Inside an air chuck, this disc closes the front of the cylinder and lets the piston's hub through. Height 0 is its rear face.
- Cylinder: 108 mm bore. The disc bears on a flat ceiling at height 7; the piston stops against height 0.
- Hub: 39.96 mm, sliding 9 mm, sealed by a 40 x 2 O-ring. A 47 x 4 mm wiper, pressed in from the front, may stand 1.5 mm proud.
- Ceiling: six M4 threads on a 97 mm circle at 0°, 60° and so on; air holes at radius 49, at 90° and 330°; open pockets out to radius 36.
- Oil must travel from a hole at radius 39.25, 100°, to three at the same radius, at 30°, 150° and 270°.
- An 84 x 2 O-ring seals the ceiling.
- 0.9 MPa behind, none in front. 1,000 a year.

Air and piston both push the disc against the ceiling, so the screws only hold it in place and aluminium is enough. It is turned, then its face grooves and holes are milled.

The neighbours fix the thickness at 7 mm. The bore shares it out: the wiper seat takes 2.5 mm at the front, and the O-ring groove sits in the middle of the 4.5 mm behind. The bore is 40.2 mm, so the hub never rubs on aluminium.

On the front face, an oil groove 2.5 mm wide and 1.5 mm deep joins the four oil holes. The O-ring lies just outside it, which keeps air out of the oil. Screws and air holes lie further out, on the pressure side. Six 4 mm air holes alternate with the screws, and two of them meet the body's airways. The screws are countersunk from behind, clear of the piston.

CAD program (build123d, mm):

```python
"""Sealing disc."""

from math import cos, radians, sin
from build123d import *

CYLINDER_D = 108
HUB_D = 40
EDGE, EDGE_BREAK = 0.5, 0.3  # lead-ins on bores and spigots
FREE = 0.2  # play of loose fits, and where an O-ring bridges the gap
DISC_T, DISC_SCREW_R, DISC_AIR_R, DISC_AIR_D = 7, 48.5, 49, 4
WIPER_D = 47
WIPER_SINK = 2.5
OIL_RING_R = 39.25
OIL_RING_W = 2.5
OIL_RING_DEPTH = 1.5
DISC_FACE_SEAL = (84, 2)
STEM_SEAL = (40, 2)
GROOVES = {1: (0.75, 1.4), 1.5: (1.2, 2), 2: (1.6, 2.7), 3: (2.55, 3.5)}
CLEARANCE = {4: 4.5, 6: 6.6, 8: 9}
COUNTERSINK_D = 9
DOWN = Vector(0, 0, -1)


def polar(r, angle, z=0):
    return Vector(r * cos(radians(angle)), r * sin(radians(angle)), z)


def outline(points, plane=Plane.XZ):
    with BuildSketch(plane) as sketch:
        with BuildLine():
            Polyline(*points, close=True)
        make_face()
    return sketch.sketch


def groove(r, floor, z0, z1):
    """Corners of a square groove in a turned face of radius r."""
    return [(r, z0), (floor, z0), (floor, z1), (r, z1)]


def bore_groove(r, shaft, seal, z):
    """O-ring groove in a bore of radius r that seals against a shaft."""
    depth, width = GROOVES[seal[1]]
    return groove(r, shaft / 2 + depth, z + width / 2, z - width / 2)


DISC_SCREWS = [polar(DISC_SCREW_R, 60 * k) for k in range(6)]
DISC_AIR = [polar(DISC_AIR_R, 30 + 60 * k) for k in range(6)]
DISC_R, DISC_BORE_R = (CYLINDER_D - FREE) / 2, (HUB_D + FREE) / 2
STEM_SEAL_Z = (DISC_T - WIPER_SINK) / 2
DISC_GROOVE = bore_groove(DISC_BORE_R, HUB_D, STEM_SEAL, STEM_SEAL_Z)
DISC_SEAT = [(WIPER_D / 2 + EDGE_BREAK, DISC_T), (WIPER_D / 2, DISC_T - EDGE_BREAK), (WIPER_D / 2, DISC_T - WIPER_SINK), (DISC_BORE_R + EDGE_BREAK, DISC_T - WIPER_SINK), (DISC_BORE_R, DISC_T - WIPER_SINK - EDGE_BREAK)]
DISC_FACE_GROOVES = [(OIL_RING_R - OIL_RING_W / 2, OIL_RING_DEPTH, OIL_RING_W), (DISC_FACE_SEAL[0] / 2, *GROOVES[DISC_FACE_SEAL[1]])]  # oil, O-ring: inner radius, depth, width

with BuildPart() as disc:
    rim = [(DISC_R - EDGE, 0), (DISC_R, EDGE), (DISC_R, DISC_T - EDGE), (DISC_R - EDGE, DISC_T)]
    revolve(outline([*rim, *DISC_SEAT, *DISC_GROOVE, (DISC_BORE_R, 0)]), Axis.Z)
    for inner, depth, width in DISC_FACE_GROOVES:
        with BuildSketch(Plane.XY.offset(DISC_T)):
            Circle(inner + width)
            Circle(inner, mode=Mode.SUBTRACT)
        extrude(amount=-depth, mode=Mode.SUBTRACT)
    with Locations(*[Plane(p, z_dir=DOWN) for p in DISC_SCREWS]):
        CounterSinkHole(CLEARANCE[4] / 2, COUNTERSINK_D / 2, counter_sink_angle=90)
    with Locations(*DISC_AIR):
        Hole(DISC_AIR_D / 2)

result = disc.part
```
